- Bottom member across the end of a machine guard.
- Datum: x = 0 at its rear end, z = 0 at its underside. That is level with the top of the machine's deck, which ends beside the sill and leaves it free from below.
- Rear end: a corner connector with an M8 screw that enters 19 mm on the centreline, at z = 20.
- Front end, x = 1,020: butts against the front sill's side, with no screw. The front sill's own M8 post screw stands upright on this sill's centreline.
- A post stands on it at x = 475, foot at z = 40, with an M8 thread on the sill's centreline. Its M8 × 45 screw must go in from below and leave nothing standing out there.
- From x = 0 to 455 a mesh of 4 mm wire drops in from above and needs 12.2 mm of depth.
- It carries guard weight only.
- 24 a year.

Mesh, post and corners all want a slot or a central thread, and stock 40 × 40 slotted profile has both. Its slots are 12.25 mm deep, just enough for the mesh. At 24 lengths a year a section of our own would never repay its die, so I saw the stock one to 1,020 mm.

The core hole is tapped M8 at each end, 24 mm deep; the rear screw enters 19 mm. The front thread stays empty, as a screw through the front sill would hit that sill's post screw. So the front end is not held: from the post's screw on, 1,020 − 475 = 545 mm of sill stand free. A stock angle bracket in the inner slots of both sills must tie it there; this part needs no change for that.

The post's screw decides the only cross hole. It is 9 mm through the upper 26 mm and opened to 14 mm from below. The head then bears 14 mm above the underside and, being 8 mm high, stays inside the profile. The 45 mm screw has 45 − 26 = 19 mm left for the post's thread. The sill lies beyond the deck's end, so a key can still reach that screw from below.

The part in build123d (millimetres):

```python
"""End sill. Here it runs along z from its rear end (the brief's x); +y is up, and the underside lies at y = -20."""

from collections import namedtuple
from functools import cache
from build123d import *

DECK = 820  # top of the deck above the floor
GUARD_W, GUARD_L, TOP = 1100, 2280, 2170
ROTOR_D = 250
X, Y, Z = Vector(1, 0, 0), Vector(0, 1, 0), Vector(0, 0, 1)
CUT = Mode.SUBTRACT
BOTH = (-1, 1)
CLEAR = {3: 3.4, 4: 4.5, 5: 5.5, 6: 6.6, 8: 9, 10: 11, 12: 13.5, 16: 17.5}


def at(origin, z=Z, x=None):
    """The place whose z axis, and if it matters x axis, point as given."""
    return Location(Plane(origin, x_dir=x, z_dir=z))


def span(size):
    """From and to; a single number is a width about zero."""
    return sorted(size) if isinstance(size, tuple) else (-size / 2, size / 2)


def grid(xs, ys, zs):
    """Points at every combination; each of the three is a number or several."""
    xs, ys, zs = (v if isinstance(v, (tuple, list)) else (v,) for v in (xs, ys, zs))
    return [(x, y, z) for x in xs for y in ys for z in zs]


def pair(apart, middle=0):
    return (middle - apart / 2, middle + apart / 2)


def evenly(count, pitch):
    return [pitch * (k - (count - 1) / 2) for k in range(count)]


def rods(d, starts, way, length, mode=Mode.ADD):
    with Locations(*[at(start, way) for start in starts]):
        Cylinder(d / 2, length, align=(Align.CENTER, Align.CENTER, Align.MIN), mode=mode)


def drill(d, starts, way, depth):
    rods(d, starts, way, depth, CUT)


def prism(plane, sketch, along, mode=Mode.ADD):
    """Extrudes a sketch on Plane.XY, XZ or YZ between two values of the third coordinate."""
    start, end = span(along)
    way = Vector(*(abs(c) for c in plane.z_dir))
    extrude(Pos(way * start) * (plane * sketch), amount=end - start, dir=way, mode=mode)


CAP_HEAD = {3: 5.5, 4: 7, 5: 8.5, 6: 10, 8: 13, 10: 16, 12: 18, 16: 24}
SLOT_MOUTH, SLOT_LIP, SLOT_FLOOR, SLOT_ROOM, CORE = 8.2, 4.5, 12.25, 20, 6.8  # slot I8
PULL_SPAN = 108
P = 40  # profile grid
CORE_THREAD = 24  # depth of the M8 thread in a profile's core
GRIP = 26  # metal under the head of a bolt that passes through a profile
FRONT, REAR, NEAR, FAR = -P / 2, P / 2 - GUARD_W, P / 2, GUARD_L - P / 2  # middle planes of the walls
SILL, HEAD, WAIST = DECK + P, TOP - P, 1220  # top of the sills, underside of the top rails and of the end screens
POST_H, END_W = HEAD - SILL, GUARD_W - 2 * P
HINGE_POST_Y, REAR_POST_Y, SHORT_POST_Y, REAR_WAIST = 168, 623, 375, 1280
REAR_RAILS = (WAIST + P / 2, 1925)  # along the cabinet's back
HEADER_BOLTS = (HEAD - 100, HEAD - 60)
SIDELIGHT_W = HINGE_POST_Y - 1.5 * P
PORTAL_X, PORTAL_Z, PORTAL_REAR_Z = -585, 820, 850  # its rear post; lower ends of its posts
PORTAL_W, LOW_W = FRONT - PORTAL_X - P, PORTAL_X - REAR - P
SCREEN_H = HEAD - WAIST - 2 * P
TUNNEL_L, TUNNEL_H, TUNNEL_CROSS = 710, 300, 60
TUNNEL_FIXINGS, CAGE_FIXINGS = (911, 1120), (922, 1150)  # heights at which they are joined to the guard
CAGE_L = 400
CAGE_W = REAR_POST_Y - 1.5 * P
GAP = 5  # round the doors
DOOR_Z, DOOR_H = SILL + 2 * GAP, POST_H - 3 * GAP
LEAF_W = 485
NARROW_LEAF_W = GUARD_L - 2 * HINGE_POST_Y - P - 3 * LEAF_W - 5 * GAP
HANDLE_SPAN, HANDLE_Z, LOW_HANDLE_Z = 196, 1498, 1140
CAGE_DOOR_W, CAGE_DOOR_H = CAGE_W - 2 * GAP, CAGE_L - 4 * GAP
IO_Z = 1130
Member = namedtuple("Member", "length bolts cells tapped key_holes", defaults=((), (1, 1), 2, False))
KEY_HOLE_D, KEY_HOLE_END = 7, 30  # through the slots, near both ends
Bolt = namedtuple("Bolt", "z way across d", defaults=(0, 8))


def end_bolts(length):
    return [Bolt(P / 2, Y), Bolt(length - P / 2, Y)]


def handle_bolts(height):
    return [Bolt(z - DOOR_Z - P, X) for z in pair(HANDLE_SPAN, height)]


MEMBERS = {
    "Front sill": Member(GUARD_L, [Bolt(y, Y) for y in (NEAR, HINGE_POST_Y, GUARD_L - HINGE_POST_Y, FAR)], tapped=0),
    "Rear sill": Member(GUARD_L - 2 * P, [Bolt(REAR_POST_Y - P, Y)]),
    "End sill": Member(END_W, [Bolt(LOW_W + P / 2, Y)]),
    "Front top rail": Member(GUARD_L - 2 * P, [Bolt(y - P, -Y) for y in (HINGE_POST_Y, GUARD_L - HINGE_POST_Y)]),
    "Rear top rail": Member(GUARD_L - 2 * P, [Bolt(y - P, -Y) for y in (SHORT_POST_Y, REAR_POST_Y)]),
    "End top rail": Member(END_W, key_holes=True),
    "Front post": Member(POST_H, [Bolt(z - SILL, Y) for z in HEADER_BOLTS]),
    "Near corner post": Member(POST_H, [Bolt(WAIST - P / 2 - SILL, X), Bolt(REAR_WAIST - SILL, Y)]),
    "Far corner post": Member(POST_H, [Bolt(WAIST - P / 2 - SILL, X)] + [Bolt(z - SILL, -Y) for z in REAR_RAILS]),
    "Rear post": Member(POST_H, [Bolt(REAR_RAILS[0] - SILL, Y)] + [Bolt(z - SILL, -Y) for z in (REAR_WAIST, *HEADER_BOLTS)]
        + [Bolt(z - SILL, -X, 0, 6) for z in CAGE_FIXINGS]),
    "Front header": Member(SIDELIGHT_W, cells=(1, 3)),
    "Rear header": Member(REAR_POST_Y - SHORT_POST_Y - P, cells=(1, 3)),
    "Reject lintel": Member(CAGE_W, [Bolt(SHORT_POST_Y - P, Y)]),
    "Rear rail": Member(FAR - REAR_POST_Y - P),
    "Low rail": Member(LOW_W),
    "Outfeed post": Member(WAIST - SILL, [Bolt(WAIST - P / 2 - SILL, -X, -P / 2)], (1, 2), 1),
    "Infeed post": Member(WAIST - SILL, [Bolt(WAIST - P / 2 - SILL, -X)] + [Bolt(z - SILL, Y, 0, 6) for z in TUNNEL_FIXINGS], tapped=1),
    "Screen rail": Member(END_W, end_bolts(END_W), tapped=0),
    "Screen stile": Member(SCREEN_H, key_holes=True),
    "Sensor post": Member(TOP - IO_Z, [Bolt(z - IO_Z, -Y, 0, 6) for z in (WAIST + P / 2, HEAD + P / 2)], (1, 2), 0),
    "Portal front post": Member(WAIST + P - PORTAL_Z, [Bolt(WAIST + P / 2 - PORTAL_Z, -X, y) for y in pair(P)], (1, 2), 0),
    "Portal rear post": Member(WAIST + P - PORTAL_REAR_Z, [Bolt(WAIST + P / 2 - PORTAL_REAR_Z, X, y) for y in pair(P)] + [Bolt(z, Y, 0, 6)
        for z in (50, 290)], (1, 2), 0),
    "Portal beam": Member(PORTAL_W, cells=(2, 1)),
    "Tunnel top rail": Member(TUNNEL_L, [Bolt(z, -Y) for z in (P / 2, TUNNEL_L - P / 2)] + [Bolt(z, X) for z in (TUNNEL_CROSS, TUNNEL_L - TUNNEL_CROSS)],
        tapped=0),
    "Tunnel stile": Member(TUNNEL_H),
    "Tunnel cross rail": Member(PORTAL_W),
    "Cage rail": Member(CAGE_L, key_holes=True),
    "Cage cross rail": Member(CAGE_W),
    "Cage door rail": Member(CAGE_DOOR_W, end_bolts(CAGE_DOOR_W), tapped=0),
    "Cage handle stile": Member(CAGE_DOOR_H - 2 * P, [Bolt(z, X, 0, 6) for z in pair(PULL_SPAN, CAGE_DOOR_H / 2 - P)]),
    "Door rail": Member(LEAF_W, end_bolts(LEAF_W), tapped=0),
    "Narrow door rail": Member(NARROW_LEAF_W, end_bolts(NARROW_LEAF_W), tapped=0),
    "Door stile": Member(DOOR_H - 2 * P),
    "Handle stile": Member(DOOR_H - 2 * P, handle_bolts(HANDLE_Z)),
    "Low handle stile": Member(DOOR_H - 2 * P, handle_bolts(LOW_HANDLE_Z)),
}


def cores(cells):
    return [evenly(count, P) for count in cells]


@cache
def profile_section(cells):
    """Slots I8 all round, a core hole in each cell, and a void between cells."""
    xs, ys = cores(cells)
    half = [(SLOT_MOUTH / 2, 0), (SLOT_MOUTH / 2, SLOT_LIP), (SLOT_ROOM / 2, SLOT_LIP), (SLOT_ROOM / 2, 7.5), (SLOT_ROOM / 2 + 7.5 - SLOT_FLOOR, SLOT_FLOOR)]
    w, h = P * cells[0], P * cells[1]
    mouths = [Pos(x, s * h / 2) * Rot(Z=90 + 90 * s) for x in xs for s in BOTH] + [Pos(s * w / 2, y) * Rot(Z=90 * s) for y in ys for s in BOTH]
    voids = [Pos(x, y + P / 2) for x in xs for y in ys[:-1]] + [Pos(x + P / 2, y) * Rot(Z=90) for x in xs[:-1] for y in ys]
    with BuildSketch() as section:
        RectangleRounded(w, h, 2)
        with Locations(*mouths):
            Polygon(*half, *[(-u, v) for u, v in reversed(half)], align=None, mode=CUT)
        with Locations(*grid(xs, ys, 0)):
            Circle(CORE / 2, mode=CUT)
        if voids:
            with Locations(*voids):
                Rectangle(22, 13, mode=CUT)
    return section.sketch


def bolt_head(member, bolt):
    half, across = (P * member.cells[0] / 2, Y) if bolt.way.X else (P * member.cells[1] / 2, X)
    return bolt.way * (half - GRIP) + across * bolt.across + Z * bolt.z


LOADING_L = ROTOR_D + 35  # open belt before the tunnel's mouth, on which the rotors are set or arrive
TAIL_Y = 1745
HEAD_Y = GUARD_L + TUNNEL_L + LOADING_L
BED_L = HEAD_Y - TAIL_Y - 95
MEMBERS["Conveyor beam"] = Member(BED_L, cells=(3, 1), tapped=0)
ARM_POST_TOP = 2330
ARM_FOOT_T = 16
PIVOT_OUT, PIVOT_Z = 80, 2180
PIVOT_PLATE, PIVOT_T = (PIVOT_Z - 240, PIVOT_Z - 50), 20  # bolted through the post
PIVOT_SCREWS = grid(PIVOT_T - PIVOT_OUT, pair(P), pair(160, sum(PIVOT_PLATE) / 2))
MEMBERS["Arm post"] = Member(ARM_POST_TOP - DECK - ARM_FOOT_T, [Bolt(z - DECK - ARM_FOOT_T, X, y) for _, y, z in PIVOT_SCREWS], (2, 2))
name = "End sill"

member = MEMBERS[name]
with BuildPart() as bar:
    prism(Plane.XY, profile_section(member.cells), (0, member.length))
    if member.tapped:
        drill(8, grid(*cores(member.cells), (0, member.length - CORE_THREAD)[:member.tapped]), Z, CORE_THREAD)
    if member.key_holes:
        drill(KEY_HOLE_D, grid(-P / 2, 0, (KEY_HOLE_END, member.length - KEY_HOLE_END)), X, P)
    for bolt in member.bolts:
        drill(CLEAR[bolt.d], [bolt_head(member, bolt)], bolt.way, GRIP)
        drill(CAP_HEAD[bolt.d] + 1, [bolt_head(member, bolt)], -bolt.way, 2 * P)

result = bar.part
```
